Design the carriage plate that runs inside a robot's crossbeam and carries its head, which weighs 80 N and hangs about 0.1 m ahead; the belt adds 125 N. From the plate's centre, as (across, up) in mm, four rail blocks of 45.4 x 27 sit behind it at (±25.3, ±27.5), each with M3 threads on a 20 mm square, and the upper pair sets its line. In front, two lugs fix with M4 screws at (±25, ±27.5) that reach 4.5 mm in, and with 4 mm pins at (±12, ±27.5); a belt clamp behind takes M4 screws at (±11, 0), and a sensor flag M3 screws at (25, −7.5) and (33, −7.5). The plate enters through an opening 140 wide and 82 high, each end strikes two 10 mm rubber buffers, centred ±27.5 up and 3 mm ahead of its back face, and 300 are made a year.

The head's weight enters through the lugs, whose screws lie almost over the middles of the rail blocks. It passes nearly straight through, so a 5 mm plate of milled and anodised 6061-T6 is enough. That thickness also takes the 4.5 mm of lug screw without reaching the blocks behind.

The plate is 81 mm high, which leaves 0.5 mm above and below in the opening. At 96 mm long it ends flush with the blocks, so the buffers press mainly on its own edges and hardly on the blocks' end seals. Two more 4 mm pins, pressed in from behind at (±25.3, 12), bear on the inner sides of the upper blocks and set the plate square to the rail. The lug pins are pressed into through holes. The lug and flag threads also run right through, which makes them easy to tap.

The model, in build123d:

```python
"""X plate. Its origin is the middle of its back face: x runs across, y up, and z (UP in the code) to the front."""

import math
from build123d import *

DOWN = (0, 0, -1)
UP = (0, 0, 1)
BOTH = (-1, 1)
CUT = Mode.SUBTRACT
PITCH = {2.5: 0.45, 3: 0.5, 4: 0.7, 5: 0.8, 6: 1.0}
CLEAR = {3: 3.4, 4: 4.5, 5: 5.5, 6: 6.6}
CBORE = {3: 6.5, 4: 8, 5: 10}
CSINK = {3: 6.72, 4: 8.96}
TIGHT = 0.02
DOWEL_D = 4
PRESSED = DOWEL_D - TIGHT
FLAG_U = 29
FLAG_SCREWS = 8
FLAG_V = -7.5
CLAMP_SCREWS = 22
GUIDE = {
    "y": dict(w=15, h=10, pitch=40, holes=11, screw=3, seat=5.5, block=(42, 32, 16), gap=4, bolts=(20, 25), deep=4, span=96, rails=(-30, 30), mid=0),
    "x": dict(w=12, h=8, pitch=25, holes=16, screw=3, seat=3.5, block=(45.4, 27, 13), gap=3, bolts=(20, 20), deep=3.5, span=96, rails=(-27.5, 27.5), mid=0),
    "z": dict(w=15, h=12.5, pitch=60, holes=4, screw=4, seat=7.2, block=(57, 34, 24), gap=4.5, bolts=(26, 26), deep=6, span=116, rails=(42,), mid=-15),
}
PLATE_T = 5
X_PLATE_W = 81
LUG_ROOT = (25, 27.5)
LUG_ROOT_PINS = [(s * 12, LUG_ROOT[1]) for s in BOTH]


def facing(point, normal):
    """A place on a face, with z along its outward normal."""
    return Location(Plane(origin=point, z_dir=normal))


def on(normal, *points):
    return Locations(*[facing(p, normal) for p in points])


def grid(a, b, at=(0, 0)):
    """The corners of an a x b bolt pattern."""
    return [(at[0] + i * a / 2, at[1] + j * b / 2) for i in BOTH for j in BOTH]


def disc(d, z0, z1, mode=Mode.ADD):
    with Locations((0, 0, (z0 + z1) / 2)):
        Cylinder(d / 2, abs(z1 - z0), mode=mode)


def bore(d, depth):
    disc(d, -depth, 0, CUT)


def tapped(m, depth, blind=True):
    """A thread; a blind one has its tap drill three pitches deeper, with the drill's point."""
    if not blind:
        return bore(m, depth)
    core, floor = (m - PITCH[m]) / 2, depth + 3 * PITCH[m]
    add(_pin((m / 2, 0), (m / 2, -depth), (core, -depth), (core, -floor), (0, -floor - core * math.tan(math.radians(20)))), mode=CUT)


def clearance(m, depth, counterbore=0, countersink=False):
    bore(CLEAR[m], depth)
    if counterbore:
        bore(CBORE[m], counterbore)
    if countersink:
        add(_pin((CSINK[m] / 2, 0), (0, -CSINK[m] / 2)), mode=CUT)


def lead_in(d, size=0.5):
    add(_pin((d / 2 + size, 0), (d / 2, -size), (0, -size)), mode=CUT)


def drilled(d, depth):
    """A blind hole that ends in the drill's point."""
    add(_pin((d / 2, 0), (d / 2, -depth), (0, -depth - d / 2 * math.tan(math.radians(20)))), mode=CUT)


def reamed(d, depth, blind=False):
    """A pin's hole with its lead-in; a blind one has its drill a little deeper."""
    bore(d, depth)
    lead_in(d, 0.3)
    if blind:
        drilled(round(d) - 0.2, depth + 0.5)


def _pin(*profile):
    return Solid.revolve(Face(Wire.make_polygon([(r, 0, z) for r, z in ((0, 0), *profile)])), 360, Axis.Z)


def block_seats(a):
    g = GUIDE[a]
    return [(g["mid"] + s * (g["span"] - g["block"][0]) / 2, v) for v in g["rails"] for s in BOTH]


def block_holes(a):
    return [p for seat in block_seats(a) for p in grid(*GUIDE[a]["bolts"], seat)]


def block_pins(a, shift=0):
    """Two pins under a carriage, against the inner side of the blocks on its datum rail."""
    return [(u + shift, v - (GUIDE[a]["block"][1] + DOWEL_D) / 2) for u, v in block_seats(a)[-2:]]


def carriage_holes(a, t):
    """Holes of a carriage plate, t thick, for its blocks, belt clamp and flag."""
    sunk = t - PLATE_T
    with on(UP, *[(u, v, t) for u, v in block_holes(a)]):
        clearance(GUIDE[a]["screw"], t, 4.5 if sunk else 0)
    with on(UP, *[(s * CLAMP_SCREWS / 2, 0, t) for s in BOTH]):
        clearance(4, t, sunk)
    with on(UP, *[(FLAG_U + s * FLAG_SCREWS / 2, FLAG_V, t) for s in BOTH]):
        tapped(3, t, False)


X_PLATE_PINS = [(u, s * v) for u, v in LUG_ROOT_PINS for s in BOTH]

with BuildPart() as p:
    with BuildSketch():
        RectangleRounded(GUIDE["x"]["span"], X_PLATE_W, 2)
    extrude(amount=PLATE_T)
    carriage_holes("x", PLATE_T)
    with on(UP, *[(u, v, PLATE_T) for u, v in grid(2 * LUG_ROOT[0], 2 * LUG_ROOT[1])]):
        tapped(4, PLATE_T, False)
    with on(UP, *[(u, v, PLATE_T) for u, v in X_PLATE_PINS]):
        reamed(PRESSED, PLATE_T)
    with on(DOWN, *[(u, v, 0) for u, v in block_pins("x")]):
        reamed(PRESSED, PLATE_T)

result = p.part
```
